- A driverless vehicle shows its state by a blue light, visible all round, under its lidar. This part spreads that light and keeps water off the LEDs.
- Datum: centre of the flat roof below, z up from it.
- Roof: flat over 200 × 200.
- LED board: 140 (x) × 164 (y), top face at z 9.6, already screwed down when this part goes on.
- Lidar: base 90 × 90, underside at z 83. It stands on four 12 mm posts at x ±36, y ±36, which carry its weight.
- Foam seals above and below, each squeezed to 3.4. The lower one needs a 6 mm wide land.
- Load: only the seals' squeeze. Splashes, 5 to 40 °C indoors. Inside, up to 55 °C: a 92 × 92 window in the middle of the roof lets in warm air from the electronics below.
- 100 a year.

The light has to leave on all four sides, and the part must bridge a large board and a small lidar base. So it is a hollow, four-sided hood that tapers from 170 × 196 mm to 94 × 94 mm, with cut corners. The slanting walls face outward and about 30° up.

Between the squeezed seals 83 − 2 × 3.4 = 76.2 mm is left, which is its height. At 100 a year a mould isn't worth making, so it is printed in translucent resin, standing on its short side. With 55 °C inside, the resin needs a heat deflection temperature of at least 65 °C at 0.45 MPa. The walls are about 2.5 mm thick.

The foot turns in to make the 6 mm land. The opening left is 158 × 184 mm and passes over the board with at least 9 mm to spare on each side. The top is closed except for four 12.6 mm holes, 0.3 mm clear of the posts all round, so the lidar's weight never reaches the resin. Screws aren't needed: the lidar clamps it between the seals.

The part in CadQuery (millimetres):

```python
"""Light diffuser. z is 0 at its foot, 3.4 above the roof; PEAK_Z (roof) and LIDAR_Z (lidar's underside) are heights above the ground."""

import cadquery as cq

PEAK_Z = 1357
LIDAR_Z = 1440
LIDAR_PITCH = 72
LIGHT_BASE, LIGHT_TOP, LIGHT_WALL, LIGHT_CORNER = (170, 196), (94, 94), 2.5, 10
GASKET_GAP = 3.4
GASKET_LAND = 6


def both(half):
    """Half an outline and its mirror image."""
    return [*half, *((-x, y) for x, y in reversed(half))]


def light_section(length, width, inset):
    """A rectangle with cut corners, drawn in from its edge."""
    x, y, cut = length / 2 - inset, width / 2 - inset, LIGHT_CORNER - 0.6 * inset
    return both([(x - cut, -y), (x, cut - y), (x, y - cut), (x - cut, y)])


height = LIDAR_Z - PEAK_Z - 2 * GASKET_GAP


def light_body(wall):
    """The tapered body, drawn in by a wall thickness."""
    foot, head = (
        light_section(*(base + (crown - base) * z / height for base, crown in zip(LIGHT_BASE, LIGHT_TOP)), 1.2 * wall)
        for z in (wall, height - wall)
    )
    return (
        cq.Workplane("XY", origin=(0, 0, wall))
        .polyline(foot).close()
        .workplane(offset=height - 2 * wall)
        .polyline(head).close()
        .loft(ruled=True)
    )


opening = cq.Workplane("XY").polyline(light_section(*LIGHT_BASE, GASKET_LAND)).close().extrude(LIGHT_WALL)
lidar_posts = (
    cq.Workplane("XY", origin=(0, 0, height - LIGHT_WALL))
    .rarray(LIDAR_PITCH, LIDAR_PITCH, 2, 2)
    .circle(12.6 / 2)
    .extrude(LIGHT_WALL)
)

diffuser = light_body(0).cut(light_body(LIGHT_WALL)).cut(opening).cut(lidar_posts)

result = diffuser
```
